The impellers and sleeves on our pump shaft are clamped upwards with 3.1 kN, and this piece is the stop that they press against. It also carries the foot of the mechanical seal.

Take the shoulder of the shaft as datum. Below it the shaft is 12 mm, with two flats 8.5 mm apart that end at the shoulder. Above it the shaft starts at 12.4 mm and ramps up to 14 mm within 2 mm. So the shoulder is broad only above the two flats.

From below comes a round sleeve, 16 mm outside and 12.1 mm in the bore. From above, the seal's foot, 24 mm across, rests at the height of the shoulder with 30 N of spring force. Everything turns together at 3,440 rpm in water-based emulsion at up to 60 °C. The quantity is 6,000 a year.

The round sleeve can't press on the shaft directly. It would touch only a ring from 12.1 to 12.4 mm, about 5.8 mm², and 3,100 / 5.8 = 530 MPa would crush the edge.

So the washer has a hole with flats, 12.1 mm across and 8.6 mm over the flats. It reaches in over the two broad parts of the shoulder and bears on about 26 mm², at 3,100 / 26 = 120 MPa.

The force crosses from shoulder to sleeve along two arcs of about 9.5 mm each. At 2 mm thickness the shear is 3,100 / (2 × 9.5 × 2) = 82 MPa. With 0.8 mm sheet it would be 204 MPa, and stainless 304 would yield.

The outside is 24 mm, so the whole foot of the seal is supported. The piece is flat, so it is blanked and pierced from stainless 304 sheet.

The part in CadQuery (millimetres):

```python
"""Stop washer. z = 0 is its lower face, on the sleeve; the shoulder of the shaft is at z = STOP_T."""

import cadquery as cq

SLEEVE_BORE = 12.1
STOP_T = 2
SHAFT_D = 12
FLATS = 8.5
SEAL_HEAD = (24, 28.4)


def flatted(d, flats, height, play=0):
    return (
        cq.Workplane("XY")
        .circle((d + play) / 2)
        .extrude(height)
        .intersect(cq.Workplane("XY").rect(2 * d, flats + play).extrude(height))
    )


def drive_hole(height):
    """The hole that takes the shaft's two flats."""
    return flatted(SHAFT_D, FLATS, height, SLEEVE_BORE - SHAFT_D)


d = SEAL_HEAD[0]
height = STOP_T

result = cq.Workplane("XY").circle(d / 2).extrude(height).cut(drive_hole(height))
```
